Closes the rear of a pallet shuttle and carries its controls. Seen from outside: x right from the middle, z up from the running ledge, in mm.

- Frame: top z 90.1, underside −46, side plates' ends behind. M4 threads 11 in from the outer face: top x ±246, ±393; bottom ±95, ±405.
- Laser: x 398, z 45, needs 15 × 28.
- Range sensor: x 0, z 72, needs 60 × 20.
- Lights: x 140, z 51, spread 170 × 42; cover screws M3 at ±96, ±23.5.
- Stop button, 22 mm type: x 277, z 43.
- Bumper pins Ø9.9: x ±278, z 6.
- Buffers, M5: x ±403, z 5 and −22.
- Cable mounts, M5: x 330, −195, −413, z 75.
- Forks 120 wide at x ±250, top at −51, want 10 clear.
- Side room: x ±428.
- Knocks, damp. 150 a year.

This face gets scraped, and paint would chip, so I take 1.9 mm stainless 304. At 150 a year, laser and press brake do the whole job without a punch tool.

Two 23 mm flanges make it a channel that slips over the frame and stiffens the long face. Inside it is 0.9 mm higher than the frame, so it slides on freely; shims fill the gap underneath. It is 854 mm wide, 1 mm short of its room at each side. The flange holes are 5 mm for M4 screws, to take up tolerance.

Over the forks the lower edge and flange are cut away for 214 mm, up to z −37, which leaves 14 mm. The bottom screws stand outside these notches.

Openings are a little larger than what looks through them: 17 × 31, 64 × 22 and 178 × 46 mm. The bumper pins pass through 13 mm holes and never touch the panel.

The model, in build123d:

```python
"""Rear panel. Its outer face lies on z = 0, and heights run along y, from the running ledge.

The x places below have left and right swapped; the mirror at the end puts them right.
"""

from math import atan2, tan
from build123d import *

SIDES = ENDS = (-1, 1)
HANGING = (Align.CENTER, Align.CENTER, Align.MAX)
CLEAR = {3: 3.4, 4: 4.5, 5: 5.5, 6: 6.6, 8: 9, 10: 11}
THIN = 1.9
BODY_X = 428
BELLY_Z = -46
PANEL_Y, PANEL_TOP, PANEL_LIP = 378, 92, 23
PANEL_X = BODY_X - 1
SHIM, PANEL_HOLE = (16, 23, 0.91), 5  # the channel slides freely over the frame, and shims fill the gap under the belly
PANEL_FOOT = BELLY_Z - SHIM[2] - THIN
NOTCH_X, NOTCH_W, NOTCH_Z = 250, 214, -37  # over the forks
TOP_SCREW_X, FOOT_SCREW_X, PANEL_SCREW_Y = (-393, -246, 246, 393), (-405, -95, 95, 405), 367
LASER_WINDOW, MIDDLE_WINDOW = (-398, 45, 17, 31), (0, 72, 64, 22)  # x, z, width, height
DISPLAY, DISPLAY_SCREWS, DISPLAY_OPENING = (-140, 51, 202, 58), (192, 47), (178, 46)
STOP_AT = (-277, 43)
STOP_HOLE = 22.5
TIE_MOUNTS = ((-330, 75), (195, 75), (413, 75))
BUFFER_X = 403
BUFFER_Z = -15
BUFFER_SCREWS = ((0, 20), (0, -7))
BUMPER_Z = 6
PIN_X = 278
PIN_HOLE = 13


def grid(w, h, x=0, y=0):
    return [(x + i * w / 2, y + j * h / 2) for i in SIDES for j in SIDES]


def folded(points, t, r=None):
    """Section of a bent sheet. The points follow one face, the metal lies to their left, r is the inside radius."""
    r, p = r or t, [Vector(*q) for q in points]
    ways = [(b - a).normalized() for a, b in zip(p, p[1:])]
    lefts = [Vector(-w.Y, w.X) for w in ways]
    edges = [Edge.make_line(p[0], p[0] + lefts[0] * t), Edge.make_line(p[-1], p[-1] + lefts[-1] * t)]
    for depth in (0, t):
        start = p[0] + lefts[0] * depth
        for corner, a, b, na, nb in zip(p[1:], ways, ways[1:], lefts, lefts[1:]):
            turn = atan2(a.cross(b).Z, a.dot(b))
            reach = r + t if turn > 0 else -r
            centre = corner - a * abs(reach * tan(turn / 2)) + na * reach
            arc = [centre + n * (depth - reach) for n in (na, (na + nb).normalized(), nb)]
            edges += [Edge.make_line(start, arc[0]), Edge.make_three_point_arc(*arc)]
            start = arc[2]
        edges.append(Edge.make_line(start, p[-1] + lefts[-1] * depth))
    return Face(Wire.combine(edges)[0])


def strip(plane, points, t, start, end, r=None):
    """Adds a bent strip, drawn on a plane, from start to end along the plane's normal."""
    extrude(plane.offset(start) * folded(points, t, r), amount=end - start, dir=plane.z_dir)


def drilled(d, depth):
    """A hole of that depth at each current location."""
    Cylinder(d / 2, depth, align=HANGING, mode=Mode.SUBTRACT)


def facing(point, way):
    """A location on a face that looks that way."""
    return Plane(point, z_dir=way).location


hand = -1

foot = PANEL_FOOT
with BuildPart() as part:
    strip(Plane.YZ, [(PANEL_TOP, -PANEL_LIP), (PANEL_TOP, 0), (foot, 0), (foot, -PANEL_LIP)], THIN, -PANEL_X, PANEL_X)
    with BuildSketch():
        for x, z, w, h in (LASER_WINDOW, MIDDLE_WINDOW, (*DISPLAY[:2], *DISPLAY_OPENING)):
            with Locations((x, z)):
                RectangleRounded(w, h, 1.5)
        for d, places in (
            (STOP_HOLE, [STOP_AT]),
            (CLEAR[3], grid(*DISPLAY_SCREWS, *DISPLAY[:2])),
            (CLEAR[5], [*TIE_MOUNTS, *((s * BUFFER_X + u, BUFFER_Z + v) for s in SIDES for u, v in BUFFER_SCREWS)]),
            (PIN_HOLE, [(s * PIN_X, BUMPER_Z) for s in SIDES]),
        ):
            with Locations(*places):
                Circle(d / 2)
    extrude(amount=-THIN, mode=Mode.SUBTRACT)
    with BuildSketch():
        with Locations(*((s * NOTCH_X, foot) for s in SIDES)):
            RectangleRounded(NOTCH_W, 2 * (NOTCH_Z - foot), 3)
    extrude(amount=-PANEL_LIP, mode=Mode.SUBTRACT)
    with Locations(*(facing((x, PANEL_TOP, PANEL_SCREW_Y - PANEL_Y), (0, 1, 0)) for x in TOP_SCREW_X),
                   *(facing((x, foot, PANEL_SCREW_Y - PANEL_Y), (0, -1, 0)) for x in FOOT_SCREW_X)):
        drilled(PANEL_HOLE, THIN)
    if hand < 0:
        mirror(about=Plane.YZ, mode=Mode.REPLACE)

result = part.part
```
